Needed: the outer half of a case over a small belt drive on a robot that works in sun and spray. Datum: the flat arm that carries the drive, midway between the pulleys; X along the case, Z outward; mm.

- Pulleys: centres at x ±67.5, 43 across, ending at z 31. The belt runs round both.
- Inner half of the case: meets this one at z 19, outline 197 × 72. Its lip stands 3 higher, set in 1.65 from the outside.
- Fixing points in the arm: M4 threads at x 0 and ±27.5, inside the belt's loop. The screws are 10 long, with 7 mm heads.
- The robot may be laid on its side, and then rests on this cover with 245 N.
- Fitters take it off to reach the belt.
- 400 a year.

At 400 a year a simple two-part mould pays, provided the shape needs no slides. Everything therefore draws along Z: the walls are 3 mm with 1° of draft, and the bores taper too. ASA keeps its strength and colour in the sun.

Three hollow posts run from the roof down to the arm, inside the belt's loop. Each screw's head sits 4 mm above the arm, at the bottom of a bore that starts at 7.8 mm, so tightening squeezes only that short foot. The post walls are about 2.1 mm, thinner than the roof, which limits sink marks.

The posts also take the robot's weight when it lies on its side: 245 N on 3 × 65 mm² is 1.3 MPa.

At the seam the wall is cut back inside by half its thickness, so it laps over the other half's lip and sheds water. The cover is 56 mm deep from the arm.

The part in FreeCAD (millimetres):

```python
"""Case cover."""

import math

import FreeCAD as App
import Part
from FreeCAD import Vector

CLEAR = {3: 3.4, 4: 4.5, 5: 5.5, 6: 6.6, 8: 9, 10: 11}
DRAFT = 1
CASE_LENGTH = 197
CASE_HEIGHT = 72
CASE_WALL = 3
CASE_SEAM = 19
CASE_DEPTH = 56
CASE_SCREW_SEAT = 4
CASE_LIP = 3
CASE_SCREWS = (-27.5, 0, 27.5)


def outline(points, inset, z):
    """A counterclockwise polygon at height z, moved in by inset; the third number rounds that corner."""
    corners = [Vector(x, y, z) for x, y, radius in points]
    arcs = []
    for i, (x, y, radius) in enumerate(points):
        corner = corners[i]
        before = (corner - corners[i - 1]).cross(Vector(0, 0, 1)).normalize()
        after = (corners(i + 1) if callable(corners) else corners[(i + 1) % len(corners)]) - corner
        after = after.cross(Vector(0, 0, 1)).normalize()
        middle = (before + after).normalize()
        center = corner - middle * (radius / middle.dot(before))
        arcs.append([center + normal * (radius - inset) for normal in (before, middle, after)])
    edges = []
    for i, arc in enumerate(arcs):
        edges.append(Part.Arc(*arc).toShape())
        edges.append(Part.LineSegment(arc[2], arcs[(i + 1) % len(arcs)][0]).toShape())
    return Part.Wire(edges)


def mirrored(*half):
    """The points of an outline that is symmetric about x = 0."""
    return [*half, *[(-p[0], *p[1:]) for p in reversed(half)]]


def drafted(inset, start, end, draft=DRAFT):
    """A prism of the case outline along Z that narrows from start to end."""
    narrowing = (end - start) * math.tan(math.radians(draft))
    sections = [case_outline(inset, start), case_outline(inset + narrowing, end)]
    return Part.makeLoft(sections, True, True)


def case_outline(inset, z):
    x, y = CASE_LENGTH / 2, CASE_HEIGHT / 2
    return outline(mirrored((x - 5, -y, 17), (x + 1, 0, 70), (x - 5, y, 17)), inset, z)


def edges_at(shape, z):
    return [e for e in shape.Edges if abs(e.CenterOfMass.z - z) < 0.01]


cover = drafted(0, CASE_SEAM, CASE_DEPTH)
cover = cover.makeFillet(2, edges_at(cover, CASE_DEPTH))
cover = cover.cut(drafted(CASE_WALL, CASE_SEAM, CASE_DEPTH - CASE_WALL))
cover = cover.cut(drafted(CASE_WALL / 2 - 0.15, CASE_SEAM, CASE_SEAM + CASE_LIP + 0.3))

# hollow posts that stand on the drive arm
posts = [Part.makeCone(6, 6.6, CASE_DEPTH, Vector(x, 0, 0)) for x in CASE_SCREWS]
cover = cover.fuse(posts).removeSplitter()
cover = cover.makeFillet(1.2, edges_at(cover, CASE_DEPTH - CASE_WALL))
for x in CASE_SCREWS:
    cover = cover.cut(Part.makeCone(3.9, 4.45, CASE_DEPTH - CASE_SCREW_SEAT, Vector(x, 0, CASE_SCREW_SEAT)))
for x in CASE_SCREWS:
    cover = cover.cut(Part.makeCone(CLEAR[4] / 2, CLEAR[4] / 2 + 0.1, CASE_SCREW_SEAT, Vector(x, 0, 0)))

result = cover
Part.show(result)
```
